- Lower housing of a mains-powered lab controller; 1,500 a year.
- Datum: the base's front left corner, on its deck; x right, y back, z up. A pump limits x to 215.
- Deck: M4 nuts at x 20/195, y 36/125. Earth stud with nut at (20, 152).
- Supply on M3 screws at x 65.5/170.5, y 39.5/116.5; relay on M4 at x 88.2/135.8, y 157.
- Cover, 1.5 thick, x 3 to 210: front at y 4, 40° slope from z 87 to 125, flat top. Its toe lies on the deck to y 24; its rear lip, outer face at y 186.5, takes M4 screws at x 40.5/172.5, z 114.
- Left: mains inlet 27.5 x 47.5 at y 150, z 80.
- Right: 60 mm fan blowing out, y 86, z 50, holes 50 square; M16 socket at y 168, z 21; M4 clip at y 152, z 99.
- Rear: gauge socket 15 x 19.6 at x 156, z 80; cable bush 12 at x 62, z 21.
- Must be earthed.

The cover closes the front and top, so the case needs only a floor, two sides and a rear wall. One blank of 1.5 mm DC01, laser cut and folded, gives all four with every opening cut flat. Inside bend radius is 1.5.

The sides follow the cover's slope 0.3 below its sheet, so the cover goes on without rubbing. The floor starts at y 26, 2 behind the cover's toe.

Air enters opposite the fan through twenty slots of 27 x 4. Together they open 2,090 mm², against 2,550 for the 57 fan hole before its hub is taken off, so they don't choke it.

A 13 hole in the floor clears the base's earth stud, so its nut and washer bear on the base itself. The case has a 4 hole for an earth stud of its own. The bush hole has two flats, 10.8 apart, against turning. Powder coat follows tumbling, which dulls the cut edges. The coat insulates, and all over it would leave the case no bare metal for its earth. So before coating, a 12 disc of heat-resistant tape masks the 4 hole and the sheet round it on each face, and the stud and its washer bear on bare steel. The washer is 8 across, which leaves 2 all round for placing the disc; a film of grease keeps that rim from rusting once the nut is tight.

The part in CadQuery (millimetres):

```python
"""Case. The origin lies 45 below the brief's datum, so the deck is at z 45."""

from math import radians, tan
import cadquery as cq

CLEAR = {3: 3.4, 4: 4.5, 5: 5.5, 6: 6.6}
DECK = 45
CASE_X0, CASE_X1, CASE_Y0, CASE_Y1, KNEE, CASE_TOP, SLOPE, CASE_T = 3, 210, 4, 188, 132, 170, 40, 1.5
BROW = CASE_Y0 + (CASE_TOP - KNEE) / tan(radians(SLOPE))
FLOOR, SEAM, TOE = DECK + CASE_T, 0.3, 24
COVER_X = (40.5, 172.5)
LIP_SCREW_Z = 159
CASE_SCREWS = [(x, y) for x in (20, 195) for y in (36, 125)]
SUPPLY_AT, RELAY_AT = (118, 78), (112, 157)
EARTHS = {"case": (38, 165), "tray": (20, 152)}  # stud
SUPPLY_SCREWS = [(x, y) for x in (-52.5, 52.5) for y in (-38.5, 38.5)]
RELAY_SCREWS = [(-23.8, 0), (23.8, 0)]
FAN_AT = (86, 95)
FAN_D = 57
FAN_PITCH = 50
SIDE_SCREW = 152, 144
INLET_AT, DRIVE_EXIT, MOTOR_EXIT, GAUGE_AT = (150, 125), (168, 66), (62, 66), (156, 125)
BUSH_HOLE, BUSH_FLATS = 12, 10.8


def moved(origin, points):
    return [(origin[0] + x, origin[1] + y) for x, y in points]


def bush_hole():
    """Two flats keep a strain relief bush from turning."""
    plane = cq.Workplane("XZ", origin=(MOTOR_EXIT[0], CASE_Y1, MOTOR_EXIT[1]))
    flats = plane.rect(2 * BUSH_HOLE, BUSH_FLATS).extrude(CASE_T)
    return plane.circle(BUSH_HOLE / 2).extrude(CASE_T).intersect(flats)


edge, inset = 2 * CASE_T, CASE_T + SEAM
lean, top = inset * tan(radians(SLOPE / 2)), CASE_TOP - inset

# floor and sides, folded with an inside radius of one thickness
case = (
    cq.Workplane("XZ", origin=(0, TOE + 2, 0))
    .moveTo(CASE_X1, KNEE)
    .lineTo(CASE_X1, DECK + edge)
    .tangentArcPoint((-edge, -edge))
    .lineTo(CASE_X0 + edge, DECK)
    .tangentArcPoint((-edge, edge))
    .lineTo(CASE_X0, KNEE)
    .lineTo(CASE_X0 + CASE_T, KNEE)
    .lineTo(CASE_X0 + CASE_T, DECK + edge)
    .tangentArcPoint((CASE_T, -CASE_T))
    .lineTo(CASE_X1 - edge, FLOOR)
    .tangentArcPoint((CASE_T, CASE_T))
    .lineTo(CASE_X1 - CASE_T, KNEE)
    .close()
    .extrude(TOE + 2 + edge - CASE_Y1)
)

side = [
    (CASE_Y0 + edge, DECK + inset),
    (TOE, DECK + inset),
    (TOE, DECK + edge),
    (CASE_Y1, DECK + edge),
    (CASE_Y1, top),
    (BROW + lean, top),
    (CASE_Y0 + inset, KNEE - inset * tan(radians(45 - SLOPE / 2))),
    (CASE_Y0 + inset, DECK + edge),
]
for x in (CASE_X0, CASE_X1 - CASE_T):
    case = case.union(cq.Workplane("YZ", origin=(x, 0, 0)).polyline(side).close().extrude(CASE_T))

# rear wall
case = case.union(
    cq.Workplane("YZ", origin=(CASE_X0 + edge, 0, 0))
    .moveTo(CASE_Y1, top)
    .lineTo(CASE_Y1, DECK + edge)
    .tangentArcPoint((-edge, -edge))
    .lineTo(CASE_Y1 - 20, DECK)
    .lineTo(CASE_Y1 - 20, FLOOR)
    .lineTo(CASE_Y1 - edge, FLOOR)
    .tangentArcPoint((CASE_T, CASE_T))
    .lineTo(CASE_Y1 - CASE_T, top)
    .close()
    .extrude(CASE_X1 - CASE_X0 - 2 * edge)
)

# fan, side screw and drive exit
case = case.cut(
    cq.Workplane("YZ", origin=(CASE_X1, *FAN_AT))
    .circle(FAN_D / 2)
    .rarray(FAN_PITCH, FAN_PITCH, 2, 2)
    .circle(CLEAR[4] / 2)
    .extrude(-CASE_T)
)
right = cq.Workplane("YZ", origin=(CASE_X1, 0, 0))
case = case.cut(right.pushPoints([SIDE_SCREW]).circle(CLEAR[4] / 2).extrude(-CASE_T))
case = case.cut(right.pushPoints([DRIVE_EXIT]).circle(8.2).extrude(-CASE_T))  # M12 panel socket, IEC 61076-2-101

# IEC 60320 C14 inlet and air slots
case = case.cut(
    cq.Workplane("YZ", origin=(CASE_X0, *INLET_AT)).rect(27.5, 47.5).extrude(CASE_T).edges("|X").fillet(1)
)
case = case.cut(
    cq.Workplane("YZ", origin=(CASE_X0, 70, 100)).rarray(9, 32, 10, 2).slot2D(27, 4, 90).extrude(CASE_T)
)

case = case.cut(bush_hole())
case = case.cut(  # RJ45 socket for a vacuum gauge
    cq.Workplane("XZ", origin=(GAUGE_AT[0], CASE_Y1, GAUGE_AT[1]))
    .rect(15, 19.6)
    .extrude(CASE_T)
    .edges("|Y")
    .fillet(0.5)
)
case = case.cut(
    cq.Workplane("XZ", origin=(0, CASE_Y1, 0))
    .pushPoints([(x, LIP_SCREW_Z) for x in COVER_X])
    .circle(CLEAR[4] / 2)
    .extrude(CASE_T)
)

# holes in the floor
for places, d in (
    (CASE_SCREWS + moved(RELAY_AT, RELAY_SCREWS), CLEAR[4]),
    (moved(SUPPLY_AT, SUPPLY_SCREWS), CLEAR[3]),
    ([EARTHS["case"]], 4),  # masked 12 across on both faces before powder coating, for the earth
    ([EARTHS["tray"]], 13),
):
    case = case.cut(cq.Workplane("XY", origin=(0, 0, DECK)).pushPoints(places).circle(d / 2).extrude(CASE_T))

result = case
```
